A small figure in a wooden automaton bows about its hips, and two upright legs carry the hip axle. From the deck's top face, the 2 mm axle lies 31 mm up, directly over the middle of a slot of 7.9 x 2.5 mm that runs in the direction of the bow. The deck is 2.5 mm thick, and a battery holder's foam pad lies against its underside, so nothing may stand out there. The axle must turn freely in the leg. The figure weighs about 10 g, but if a child holds it while the motor pushes, the hip can see about 3 N along the slot, shared by both legs, while the push rod is square to its crank. That makes 40,000 legs a year.

The leg is a short post loaded at its top, so its foot matters most. It is laser-cut from 2.5 mm plywood, 10 mm wide, with its width along the bow.

Half of 3 N at 31 mm gives about 47 N mm at the deck. The tab there is 8 mm wide, with a section modulus of 26.7 mm³, so the stress is 1.8 MPa. The tab grips the 7.9 mm slot by 0.1 mm and is 2.5 mm long, which brings it flush with the deck's underside. A 1 mm shoulder on each side sets the height.

The top is round, with a 5 mm radius about the axle. A 2.3 mm hole lets the 2 mm axle turn freely and leaves 3.85 mm of wood around it.

CAD program (CadQuery, mm):

```python
"""Figure leg. The origin is on the hip axle and y points up, so the deck's top face is at y = -31."""

import cadquery as cq

PLY = 2.5
LEAD_IN = 0.3  # on the tab's corners
FOOT_TAB = 8  # under the figure's legs
RUN_D = 2.3
HIP_H = 31
LIMB_W = 10


def tongue(length, width):
    """A strip whose lower half is the tab, with its corners broken to find the slot; the upper half lies within the leg."""
    return (
        cq.Workplane("XY")
        .rect(length, width)
        .extrude(PLY)
        .edges("|Z")
        .chamfer(LEAD_IN)
    )


leg = (
    cq.Workplane("XY")
    .moveTo(-LIMB_W / 2, 0)
    .lineTo(-LIMB_W / 2, -HIP_H)
    .lineTo(LIMB_W / 2, -HIP_H)
    .lineTo(LIMB_W / 2, 0)
    .threePointArc((0, LIMB_W / 2), (-LIMB_W / 2, 0))
    .close()
    .moveTo(0, 0)
    .circle(RUN_D / 2)
    .extrude(PLY)
    .union(tongue(FOOT_TAB, 2 * PLY).translate((0, -HIP_H, 0)))
)

result = leg
```
